This is the fixed half of the AC magnet that closes a small contactor. Depths run back from its outer pole faces, heights from its centre.

- Coil: 7,000 turns on 230 V, 50 Hz. The bobbin's bore narrows to 11.4 x 10.4 mm at its rear end, 10 mm deep; its flanges reach ±11.7 mm in height.
- Moving half: centre pole 10 x 11 mm, outer poles 6.2 x 11 mm centred at ±15.1 mm, all in one plane. It strikes at every closing, and springs push it off with about 11 N. It must not stick.
- Two copper shading rings: bars 1.2 x 1.2 mm, hole 3.8 x 11.4 mm, the outer bar set inward 0.4 mm over 6 mm. They stay below the pole faces.
- Rubber cushion, 8 x 8 x 1.6 mm, between the back and a wall 16.4 mm deep.
- Room: 40.7 mm high at the rings, 38.8 mm from 9 mm deep on.
- Winding at up to 105 °C.
- Quantity: 1,000,000 a year.

Alternating flux would drive eddy currents through solid iron, so the core is a stack of 0.5 mm electrical steel sheets, stamped as an E and interlocked.

The centre leg is 10 x 11 mm, which passes the bore with 0.4 mm to spare. Its peak flux density is 230 / (4.44 x 50 x 7,000 x 0.00011) = 1.35 T. The flux then splits, so a 5 mm yoke carries the same density. The outer legs are 6.2 mm wide because each loses 1.4 mm to the ring's slot and 0.3 mm to the notch that locks it. That leaves 4.5 mm, at 1.35 x 5 / 4.5 = 1.5 T.

Each slot is 2.1 mm deep, so the 1.2 mm ring lies 0.9 mm below the face that gets struck. The ring encloses 3.6 mm of the pole and leaves 1.2 mm unshaded.

All three poles are ground in one holding, with the centre one 0.15 mm lower. That gap remains when the outer poles touch, and lets the magnet release.

The model, in CadQuery:

```python
"""Core."""

import cadquery as cq

PLAY = 0.2
STACK, LEG, YOKE, CORE_Z, WINDOW = 11, 10, 5, 18.2, 7
CORE_BACK = 19.5
POLE_FACE = 4.5
AIR_GAP = 0.15
RING_T = 1.2
RING_WEB = 1.2
RING_SLOT = 2.1
SHADED = 3.6
RING_STAKE = 0.4


def e_outline(height):
    """An E lamination with its back on x = 0 and its legs toward +x."""
    window_x = YOKE + height / 2
    window_y = (LEG + WINDOW) / 2
    return (
        cq.Sketch()
        .push([(height / 2, 0)])
        .rect(height, 2 * CORE_Z)
        .reset()
        .vertices("<X")
        .fillet(1.5)
        .reset()
        .push([(window_x, window_y), (window_x, -window_y)])
        .rect(height, WINDOW, mode="s")
        .reset()
    )


height = CORE_BACK - POLE_FACE
slot = RING_WEB + PLAY
slot_y = CORE_Z - SHADED - slot / 2
notch_x = height - RING_SLOT + RING_T / 2

# The short centre leg keeps the magnet from sticking; the outer legs are slotted and notched for the rings
profile = (
    e_outline(height)
    .push([(height - AIR_GAP + 0.5, 0)])
    .rect(1, LEG, mode="s")
    .reset()
    .push([(height, -slot_y), (height, slot_y)])
    .rect(2 * RING_SLOT, slot, mode="s")
    .reset()
    .push([(notch_x, -CORE_Z), (notch_x, CORE_Z)])
    .rect(RING_T, 2 * RING_STAKE - PLAY, mode="s")
    .reset()
)

core = cq.Workplane("XY").placeSketch(profile).extrude(STACK / 2, both=True)

result = core
```
